This block joins a clamp's handle to its closing linkage. It turns on an 8 mm rivet, the datum, between two webs whose inner faces are 26 mm apart. Toward the linkage's knee, 48 mm away, it holds an M10 x 1 eye screw whose thread runs from 11 to 27 mm short of the knee. The screw must adjust 3 mm either way and keep at least 10 mm of thread engaged. A fork with a round end of 10 mm radius turns about the knee. A 20 mm handle tube joins the block's rear side, 10 mm from the rivet's axis, leaning 6 degrees outward from square. The linkage thrusts through the screw with 2.5 kN, and a hand adds 150 N on the tube, about 105 mm from the rivet. We make 1,000 clamps a year, for outdoor use.

The block is sawn from 20 x 25 mm flat bar in S235, which welds to the tube and needs no milling. The 25 mm height leaves 0.5 mm a side between the webs.

It reaches 34 mm toward the knee. There it clears the fork's round end by 4 mm, or by 1 mm with the screw fully in. The thread then stands 13 mm deep at the middle setting, and 10 to 16 mm over the range, so I tap 17.5 mm and drill 19. The drill's point ends 8.3 mm from the rivet's hole, leaving solid steel where the thrust passes.

Behind the rivet the block extends 12 mm. The leaning tube's foot reaches about 11 mm, so it sits wholly on the block. The block is painted after welding, with the thread and pivot hole masked.

The part in OpenSCAD (millimetres):

```openscad
// Screw head.

$fn = 96;
eps = 0.01;

PIVOT_D = 8;
LINK = 48;
HEAD_W = 20;
HEAD_H = 25;
HEAD_R = 1;
HEAD_BACK = 12;
HEAD_GAP = 14;
EYE_THREAD = 10;
EYE_PITCH = 1;
TAP_DRILL_L = 19;
TAP_L = 17.5;  // the drill's point stays 1.5 diameters from the pivot's centre, where the toggle thrusts
HEAD_L = LINK - HEAD_GAP;
TAP_DRILL = EYE_THREAD - EYE_PITCH;

// Flat bar with the pivot hole, reaching length toward the knee.
module head_bar(length) {
    difference() {
        translate([-length, 0, 0])
            rotate([90, 0, 90])
                linear_extrude(height = length + HEAD_BACK)
                    offset(r = HEAD_R)
                        square([HEAD_W - 2 * HEAD_R, HEAD_H - 2 * HEAD_R], center = true);
        cylinder(d = PIVOT_D, h = HEAD_H + 2 * eps, center = true);
    }
}

module tapped_hole() {
    translate([-HEAD_L, 0, 0])
        rotate([0, 90, 0])
            rotate_extrude()
                polygon([
                    [0, -eps],
                    [0, TAP_DRILL_L + TAP_DRILL / 2 / tan(59)],
                    [TAP_DRILL / 2, TAP_DRILL_L],
                    [TAP_DRILL / 2, TAP_L],
                    [EYE_THREAD / 2, TAP_L],
                    [EYE_THREAD / 2, -eps],
                ]);
}

module head() {
    difference() {
        head_bar(HEAD_L);
        tapped_hole();
    }
}

head();
```
